A robot's alumina blade, 2 mm thick and 56 mm wide, lifts wafers by suction through a groove in its underside. The groove is 5 mm wide and 1 mm deep, and runs from the air port at x = 0 to the suction hole at x = 240 mm. Design the piece that closes it airtight.

The blade may be recessed to take this piece, but nothing may stand below its underside, since it slides between wafers, and at least 0.5 mm of the groove's depth must stay open. At x = 0 the blade sits on a block with a 5 mm air port, sealed by an O-ring in a groove of 16 mm inside and 20 mm outside diameter. The vacuum is 60 kPa. No metal is allowed. One a machine, 40 a year.

The lid has to be very thin and still stiff, so I make it of alumina, like the blade. The two then expand alike and the cemented joint isn't strained. At 0.4 mm it is too thin to press and grind comfortably; it is cast as ceramic tape and fired, and the lid is then cut from the fired sheet by laser. Cut before firing, its 257.6 mm could come out wrong by about 1%, or 2.6 mm, and its recess in the blade is only 0.2 mm larger all round.

Let into the underside, 0.4 mm leaves 0.6 mm of the groove open. A recess just 0.4 mm deep too would leave the cement no room: the lid would stand below the blade by the cement's thickness, some 0.05 mm. So I ask the blade's designer for a recess 0.5 mm deep, which leaves the cement 0.1 mm; the lid is cemented with both undersides on a flat plate, which keeps them flush. Across the 5 mm groove, 60 kPa bends the lid with 0.06 × 5² / 8 = 0.19 N mm per millimetre of length, which is about 7 MPa, small for alumina.

The strip is 11.6 mm wide with round ends, so it laps the blade by 3.3 mm on each side of the groove for the cement. At the port it widens to a disc of 23.6 mm. The O-ring's groove is 20 mm outside, so the ring bears wholly on the lid and never crosses the cemented edge. A 5 mm hole in the disc meets the port.

The model, in build123d:

```python
"""Blade lid."""

from build123d import *

CUT = Mode.SUBTRACT
HAND_L = 240  # air port to suction hole
BLADE_CHANNEL = (5, 1)
BLADE_LID = (12, 0.4)  # width of its recess, and its own thickness; the recess is 0.5 deep, for the cement


def boss(diameter, zs, spots=((0, 0),), mode=Mode.ADD):
    """Upright round bosses or bores between two z."""
    with Locations(*[(spot[0], spot[1], sum(zs) / 2) for spot in spots]):
        Cylinder(diameter / 2, abs(zs[1] - zs[0]), mode=mode)


def obround(length, width, zs, mode=Mode.ADD):
    """A pad or pocket with round ends about the origin and about x = length."""
    with BuildSketch(Plane.XY.offset(zs[0])) as plan:
        with Locations((length / 2, 0)):
            SlotCenterToCenter(length, width)
    extrude(plan.sketch, zs[1] - zs[0], mode=mode)


width, thickness = BLADE_LID
with BuildPart() as lid:
    obround(HAND_L, width - 0.4, (0, thickness))
    boss(2 * width - 0.4, (0, thickness))
    boss(BLADE_CHANNEL[0], (0, thickness), mode=CUT)

result = lid.part
```
